One end of a gimbal's tilt shaft is driven; the other runs free in a sealed 6801 ball bearing, 12 × 21 × 5 mm, which this part holds. The bearing goes in from the shaft's side and is set in retaining compound. Its inner ring, 14.9 mm across, turns with the shaft and must touch nothing.

A beam above holds the part with two M3 screws, 12.5 mm fore and aft of the shaft's axis. The beam is 32 mm wide and its underside is 15 mm above the axis; the screws reach 5 mm below that. The shaft's shoulder is level with the part's inner face, and its end projects 7 mm beyond. A hard landing puts 100 N on the bearing. Make 60 a year for use in rain and dust.

The bearing needs a round seat and a stop that touches only its outer ring. The seat is 21.03 mm across and 5 mm deep, which leaves room for the compound. Behind it a 2 mm lip has an 18.5 mm bore, so the 14.9 mm inner ring clears it by 1.8 mm all round. Seat and lip make up the 7 mm thickness, and the shaft's end finishes flush.

100 N on 21 × 5 mm is only 1 MPa, so 6061-T6 is ample. The lower edge is a 16 mm radius, leaving 5.5 mm round the seat. The top is as wide as the beam. Its two M3 threads, 6 mm deep, end about 3 mm from the seat.

Outline and seat are milled in one set-up; a jig places the edge threads.

The model, in build123d:

```python
"""Bearing arm, drawn lying on its outer face. The origin is on the shaft's axis; +Y points up to the beam and +Z to the side that the shaft comes from."""

from collections import namedtuple
from build123d import *

SIDES = (-1, 1)
PITCH = {3: 0.5, 4: 0.7, 5: 0.8, 6: 1.0, 12: 1.5}
BEARING_BOND = 0.03  # play of a bearing ring that is set in retaining compound
BEARING_6801 = (12, 21, 5, 14.9)
SEAT_6801 = BEARING_6801[1] + BEARING_BOND
BEARING_LIP_D = 18.5
TILT_DROP = 25
YOKE_W = 32
YOKE_UNDER = 10
YOKE_T = 7
YOKE_BOLT = 12.5
Bore = namedtuple("Bore", "at along d depth thread blind", defaults=(False, False))
DOWN = (0, 0, -1)
AFT = (0, -1, 0)


def drill(holes):
    for d, depth, blind in dict.fromkeys((hole.d, hole.depth, hole.blind) for hole in holes):
        with Locations(*[Plane(hole.at, z_dir=hole.along) for hole in holes if (hole.d, hole.depth, hole.blind) == (d, depth, blind)]):
            Cylinder(d / 2, depth, align=BASED, mode=Mode.SUBTRACT)
            if blind:
                Cylinder((d - PITCH[d]) / 2, depth + 3 * PITCH[d], align=BASED, mode=Mode.SUBTRACT)


BASED = (Align.CENTER, Align.CENTER, Align.MIN)


def bearing_seat(thick):
    return [Bore((0, 0, thick), DOWN, BEARING_LIP_D, thick), Bore((0, 0, thick), DOWN, SEAT_6801, BEARING_6801[2])]


CHEEK_H = TILT_DROP - YOKE_UNDER
YOKE_ARM_HOLES = [Bore((s * YOKE_BOLT, CHEEK_H, YOKE_T / 2), AFT, 3, 6, True, True) for s in SIDES]


def yoke_arm_plan():
    with BuildSketch() as plan:
        Circle(YOKE_W / 2)
        split(bisect_by=Plane.XZ)
        Rectangle(YOKE_W, CHEEK_H, align=(Align.CENTER, Align.MIN))
    return plan.sketch


with BuildPart() as part:
    extrude(yoke_arm_plan(), YOKE_T)
    drill(bearing_seat(YOKE_T) + YOKE_ARM_HOLES)

result = part.part
```
